Each track of an electric chassis is driven by a gearbox and motor. This part is the floor they are bolted to. The datum is the point under the gearbox's output axis, on its centre plane.

- Gearbox foot: 136 mm wide, 250 mm long, flat, 192.5 mm above the ground. Four holes for M12 lie on 115 mm across by 170 mm along. The oil drain is at the datum and must stay reachable from below.
- Ahead, a 100 mm wide crossmember with 10 mm corner radii runs from 225 to 325 mm, its underside level with the foot.
- Two upright ribs, 12 × 50 mm, are welded on top, centred 112 mm each side, from 150 mm behind the datum to the crossmember.
- A stalled track twists the gearbox about its output with 1,200 N m. A caught stone pushes it back with 12 kN, 127.5 mm above its foot.
- The track's edge runs 140 mm outboard. Nothing may hang lower than 150 mm above the ground.
- 100 a year.

The plate hangs from the crossmember, so a stall bends it with 1,200 N m. Plain 12 mm plate, 244 mm wide, would see 205 MPa. With the two ribs the section modulus is about 23 cm³ and the stress falls to some 51 MPa. The stone adds up to 12 kN × 127.5 mm = 1.5 kN m. Both together give about 120 MPa, so 12 mm S355 is enough.

The 244 mm width leaves 4 mm outside each rib for a weld and 18 mm to the track. At the front the plate laps 80 mm under the crossmember. It stops 10 mm short of the tube's rounded corner, so the front weld lies on flat metal. 

Four 14 mm holes take the M12 foot bolts, and a 30 mm hole gives access to the drain. With washers and bolt heads the lowest point is 170 mm above the ground.

It is one flat laser-cut piece, 495 mm long.

CAD program (CadQuery, mm):

```python
"""Drive plate."""

import cadquery as cq

PLATE = 12
DRIVE_PLATE_W, DRIVE_PLATE_START, DRIVE_PLATE_END = 244, -190, 305
DRAIN_D = 30  # way to the gearbox's drain plug
FOOT_X = 57.5
FOOT_Y = 85
FOOT_HOLE = 14

plate = (
    cq.Workplane("XY")
    .center(0, (DRIVE_PLATE_START + DRIVE_PLATE_END) / 2)
    .rect(DRIVE_PLATE_W, DRIVE_PLATE_END - DRIVE_PLATE_START)
    .extrude(PLATE)
    .edges("|Z")
    .fillet(3)
)

holes = (
    cq.Workplane("XY")
    .rarray(2 * FOOT_X, 2 * FOOT_Y, 2, 2)
    .circle(FOOT_HOLE / 2)
    .extrude(PLATE)
)
drain = cq.Workplane("XY").circle(DRAIN_D / 2).extrude(PLATE)

result = plate.cut(holes).cut(drain)
```
